Brackets, electronics boxes and antenna feeds are screwed to a satellite's honeycomb walls, which can't hold a thread themselves. Each M4 screw needs a firm seat inside the wall: a 15 mm core between 0.5 mm aluminium skins, both with a 4.5 mm hole on the screw's axis. Screws reach up to 10.5 mm into the core. At launch a seat may see 100 N in any direction, and no air may stay trapped in vacuum. At two of the seats, which hold a bracket inside the wall, a radiator film glued to the outer skin covers the hole opposite the screw. The year's need is 102.

The seat is a small spool that fills the core's full 15 mm depth, so the skins are supported on both sides. It is turned from 6061-T6 bar, 12 mm in diameter, parted off and faced to length.

Because 12 mm is much wider than the 4.5 mm hole, the spool's end bears on the skin. Tightening the screw clamps the skin between spool and equipment, and the bond round the spool doesn't carry the preload.

That bond carries the 100 N. Its plain surface is about π x 12 x 12 = 450 mm², so the shear is 0.2 MPa. A groove 3 mm wide and 1 mm deep at mid-length fills with potting compound and keys the spool against pull-out.

The M4 thread runs right through. Air then escapes by the far skin's hole, and either end can face the equipment. At the two seats under the radiator film, a plain film would shut that hole and trap air behind the screw. The film's designer is therefore asked for a 2 mm hole on each of these two screws' axes, punched before the film is glued on. It may lie (4.5 - 2) / 2 = 1.25 mm off the axis and still open fully into the skin's hole. The spool is the same at every seat.

The part in OpenSCAD (millimetres):

```openscad
// Wall insert.

$fn = 96;

WALL_CORE = 15;
INSERT_OUTSIDE = 12;
INSERT_THREAD = 4;
POTTING_GROOVE = 3;
GROOVE_DEPTH = 1;
CHAMFER = 0.3;

// A spool with a groove that keys it into the potting; its mouth is at z = 0.
module potted(outside, length, bore) {
    r = outside / 2;
    middle = -length / 2;
    rotate_extrude()
        polygon([
            [bore / 2, -length],
            [r - CHAMFER, -length],
            [r, -length + CHAMFER],
            [r, middle - POTTING_GROOVE / 2],
            [r - GROOVE_DEPTH, middle - POTTING_GROOVE / 2],
            [r - GROOVE_DEPTH, middle + POTTING_GROOVE / 2],
            [r, middle + POTTING_GROOVE / 2],
            [r, -CHAMFER],
            [r - CHAMFER, 0],
            [bore / 2, 0]
        ]);
}

potted(INSERT_OUTSIDE, WALL_CORE, INSERT_THREAD);
```
